A prosthetic thumb swings by hand through 75 degrees on a friction pivot and should click into one position. This part stays still, takes the rubbing on one side, and makes the click. 200 a year.
- Datum: the swing axis; angles anticlockwise in the plane of the part.
- Pivot pin: 5 mm. A fixed 2 mm dowel at (-6.2, -2.7) stops rotation. It reaches 0.8 mm into this part, and the last 0.2 mm of that is chamfer.
- 1 mm of axial room, between an aluminium lug and a phenolic washer of 10.4 mm outside diameter. The lug ends at y = 4.2.
- A sprung 2.5 mm ball, 12 to 22 N, runs on this part at radius 9.5, from 95 degrees down to 20. It should drop in after 8 degrees.
- The thumb's mount sweeps round outside about 11.8 mm radius.
- Clamping force 400 N; friction torque 0.4 N m on this face, plus 0.23 N m at the click.
- Sweat and dust, no lubrication.

A steel ball running on one line would soon groove aluminium, so this is a separate plate of hard 301 strip, 1 mm thick to fill its gap. It is flat with no bends, and 200 a year suit laser cutting.

A 10.4 mm disc backs the whole phenolic washer. An ear reaches out to the dowel. Friction and click together put (0.4 + 0.23) / 0.00676 = 93 N on it. Only 0.6 mm of the dowel's full diameter bears, so the bearing stress is 93 / (2 x 0.6) = 78 MPa, which is little for hard strip.

On the other side a sector of 11.3 mm radius carries the ball. It runs from 107 down to 8 degrees, 12 degrees past each end of the travel, so the ball never reaches an edge, and it stays inside the thumb's mount. The sector stands free above the lug, which is another reason for hard strip.

The click is a plain 2.1 mm hole at 87 degrees. A 2.5 mm ball sinks 0.57 mm into it, less than the plate's thickness, and meets a steep rim.

The part in build123d (millimetres):

```python
"""Detent plate."""

import math
from build123d import *

SWING_RANGE = 75
SWING_WASHER_D = 10.4
PLATE_T = 1
PLATE_BORE, PLATE_PIN, PLATE_PIN_HOLE, PLATE_EAR_R = 5.15, (-6.2, -2.7), 2.15, 2.1  # a dowel keeps the plate from turning
DETENT_R, DETENT_ANGLE, DETENT_D, DETENT_RIM, DETENT_OVER = 9.5, 95, 2.1, 11.3, 12  # the thumb's mount passes outside the rim; the ball lets go at 0.23 N m
TRIPOD = 8  # degrees of swing to the detent, where the thumb meets index and middle finger


def polar(radius, angle, centre=(0, 0)):
    return centre[0] + radius * math.cos(math.radians(angle)), centre[1] + radius * math.sin(math.radians(angle))


def outline(corners):
    """A polygon from (u, v) or (u, v, corner radius)."""
    points = [c[:2] for c in corners]
    if sum(a[0] * b[1] - a[1] * b[0] for a, b in zip(points, points[1:] + points[:1])) < 0:
        points.reverse()
    with BuildSketch(mode=Mode.PRIVATE) as sketch:
        Polygon(*points, align=None)
        for corner in corners:
            if len(corner) > 2:
                fillet(sketch.vertices().sort_by_distance((*corner[:2], 0))[0], corner[2])
    return sketch.sketch


def plate_holes(detents=()):
    """Centre and diameter of each hole in a steel plate of the swing."""
    return [((0, 0), PLATE_BORE), (PLATE_PIN, PLATE_PIN_HOLE), *((polar(DETENT_R, DETENT_ANGLE - swing), DETENT_D) for swing in detents)]


detents = [TRIPOD]

hub, ear = SWING_WASHER_D / 2, math.degrees(math.atan2(PLATE_PIN[1], PLATE_PIN[0]))
side = math.degrees(math.acos((hub - PLATE_EAR_R) / math.hypot(*PLATE_PIN)))
with BuildPart() as plate:
    with BuildSketch():
        Circle(hub)
        add(outline([polar(r, ear + s * side, c) for r, s, c in ((hub, -1, (0, 0)), (PLATE_EAR_R, -1, PLATE_PIN), (PLATE_EAR_R, 1, PLATE_PIN), (hub, 1, (0, 0)))]))
        with Locations(PLATE_PIN):
            Circle(PLATE_EAR_R)
        if detents:
            first, last = DETENT_ANGLE + DETENT_OVER, DETENT_ANGLE - SWING_RANGE - DETENT_OVER
            with BuildSketch():
                add(outline([(0, 0), polar(2 * DETENT_RIM, first), polar(2 * DETENT_RIM, last)]))
                Circle(DETENT_RIM, mode=Mode.INTERSECT)
        for at, d in plate_holes(detents):
            with Locations(at):
                Circle(d / 2, mode=Mode.SUBTRACT)
    extrude(amount=PLATE_T)

result = plate.part
```
